A 24 V brake magnet needs a former for its coil: 1000 turns of 0.236 mm enamelled wire. The wound former drops into a ring-shaped pocket in a soft iron body and is then fixed with resin. Measured from the pole face, the pocket is 15.5 mm deep; it is 37 mm in diameter inside and 52 outside. A slot in the pocket's outer wall lets the two leads out. Nothing may stand above the pole face, because an armature closes on it.

The winding should get as much of the pocket as possible, since the magnet has little force to spare. The coil dissipates 10 W and may run 100 K above room temperature. The former also insulates wire from iron. Yearly need: 30,000.

Winding room is what counts, so the walls are as thin as I expect to fill: 0.9 mm at the core, and cheeks that thin from 1.2 mm at the root to 0.9 at the rim. The taper is also draft for the two slides. Glass-filled PBT insulates, flows into such walls and is stiff enough for winding.

The bore is 37.2 mm at its middle and opens slightly toward both ends, so the core halves release. The rims are 51.6 mm across, 0.2 mm clear of the pocket all round. At 15 mm long, the bobbin stays 0.5 mm below the pole face.

That leaves 12.6 mm between the cheeks and 6 mm of depth up to a coil of 51 mm. The copper of 1000 turns is 44 mm², so it fills 58 percent of the room, which layered winding can reach. Inside corners are rounded to 0.6 mm and the bore's edges to 1.5.

The model, in FreeCAD:

```python
"""Brake bobbin. The bore widens from the middle, and the cheeks thin toward their rims, for draft."""

import math
import FreeCAD as App
import Part
from FreeCAD import Vector

DRAFT = 1
POCKET_ID = 37
POCKET_OD = 52
BOBBIN_L, BOBBIN_WALL, BOBBIN_PLAY, BOBBIN_CHEEK, BOBBIN_R = 15, 0.9, 0.2, 1.2, 0.6


def half_section(points):
    """A closed outline of (radius, z), to be revolved."""
    return Part.Face(Part.makePolygon([Vector(r, 0, z) for r, z in [*points, points[0]]]))


BOBBIN_BORE = POCKET_ID + BOBBIN_PLAY
BOBBIN_CORE_R = BOBBIN_BORE / 2 + BOBBIN_WALL
BOBBIN_RIM_R = (POCKET_OD - 2 * BOBBIN_PLAY) / 2

mouth = BOBBIN_BORE / 2 + BOBBIN_L / 2 * math.tan(math.radians(DRAFT / 2))
half = [(mouth, 0), (BOBBIN_RIM_R, 0), (BOBBIN_RIM_R, BOBBIN_WALL), (BOBBIN_CORE_R, BOBBIN_CHEEK)]
section = half_section([*half, *[(r, BOBBIN_L - z) for r, z in half[::-1]], (BOBBIN_BORE / 2, BOBBIN_L / 2)])
bobbin = section.revolve(Vector(0, 0, 0), Vector(0, 0, 1), 360)
for r, corner_r in ((BOBBIN_CORE_R, BOBBIN_R), (mouth, BOBBIN_R + BOBBIN_WALL)):
    edges = [e for e in bobbin.Edges if isinstance(e.Curve, Part.Circle) and abs(e.Curve.Radius - r) < 0.01]
    bobbin = bobbin.makeFillet(corner_r, edges)

result = bobbin
Part.show(result)
```
